A pair of these arms turns the push of a motor into the swing of a care bed's backrest or thigh section, through up to 80°. With the section's hinge axis as datum and x pointing away from the section, the motor's 10 mm pin is at x = 69 mm, 98 mm down; its eye is 24.4 mm wide and runs between the two arms. The section's 40 x 40 mm cross tube, with 3 mm corner radii, has its centre at x = -53 mm, 32.5 mm down. The motor's push stays level and points toward the section, half on each arm: up to 6,000 N with the section flat, and about 2,700 N once it has swung 40°. With four arms a bed, 8,000 are needed a year.

The arm lies in the plane of the push, so a flat plate is stiff where it matters. It is laser-cut from 5 mm S355 steel, deburred, and powder-coated with its section.

Its inner corner wraps the cross tube on two faces, the underside and the side toward the pin. This locates the plate in the welding jig and gives two weld lines at right angles. The corner of the cut-out has the tube's 3 mm radius.

The outline tapers from the tube to a 15 mm radius about a 10.3 mm hole. Even if the 25 mm strip under the tube carried everything alone, 3,000 N with the section flat would give about 24 MPa of compression and 192 MPa of bending, under the 355 MPa yield. At 40° the push acts more across the arm, but 1,350 N at 91 mm from the strip bends it with only about 240 MPa.

The model, in CadQuery:

```python
"""Lever. About the hinge of its section; it cradles the drive tube."""

import math
import cadquery as cq

LIGHT_TUBE = (40, 40, 2)
DECK_TUBE = (25, 25, 1.5)
PLATE = 5
PIN10 = 10.3
LUG_R = 15
DECK = DECK_TUBE[0]
DRIVE_OFF = 53
LEVER_L = 120
LEVER_AIM = -55


def polar(p, length, angle):
    return p[0] + length * math.cos(math.radians(angle)), p[1] + length * math.sin(math.radians(angle))


def aim(a, b):
    return math.degrees(math.atan2(b[1] - a[1], b[0] - a[0]))


def belt(*circles):
    """The outline of a belt laid anticlockwise round circles (x, y, radius)."""
    runs = []
    for a, b in zip(circles, circles[1:] + circles[:1]):
        normal = aim(a, b) - math.degrees(math.acos((a[2] - b[2]) / math.dist(a[:2], b[:2])))
        runs.append((polar(a, a[2], normal), polar(b, b[2], normal)))
    outline = cq.Workplane("XZ").moveTo(*runs[0][0])
    for (_, end), (following, _) in zip(runs, runs[1:] + runs[:1]):
        outline = outline.lineTo(*end).tangentArcPoint(following, relative=False)
    return outline.close()


pin = polar((0, 0), LEVER_L, LEVER_AIM)
half, top = LIGHT_TUBE[0] / 2, -DECK / 2

cradle = (
    cq.Workplane("XZ")
    .center(-DRIVE_OFF - half, top)
    .rect(4 * half, 4 * half)
    .extrude(PLATE, both=True)
    .edges("|Y")
    .fillet(3)
)

result = (
    belt((-DRIVE_OFF - half + 8, top - 2 * half - 8, 5), (*pin, LUG_R), (half + 9 - DRIVE_OFF, top - 10, 5), (-DRIVE_OFF - half + 8, top - 10, 5))
    .moveTo(*pin)
    .circle(PIN10 / 2)
    .extrude(PLATE / 2, both=True)
    .cut(cradle)
)
```
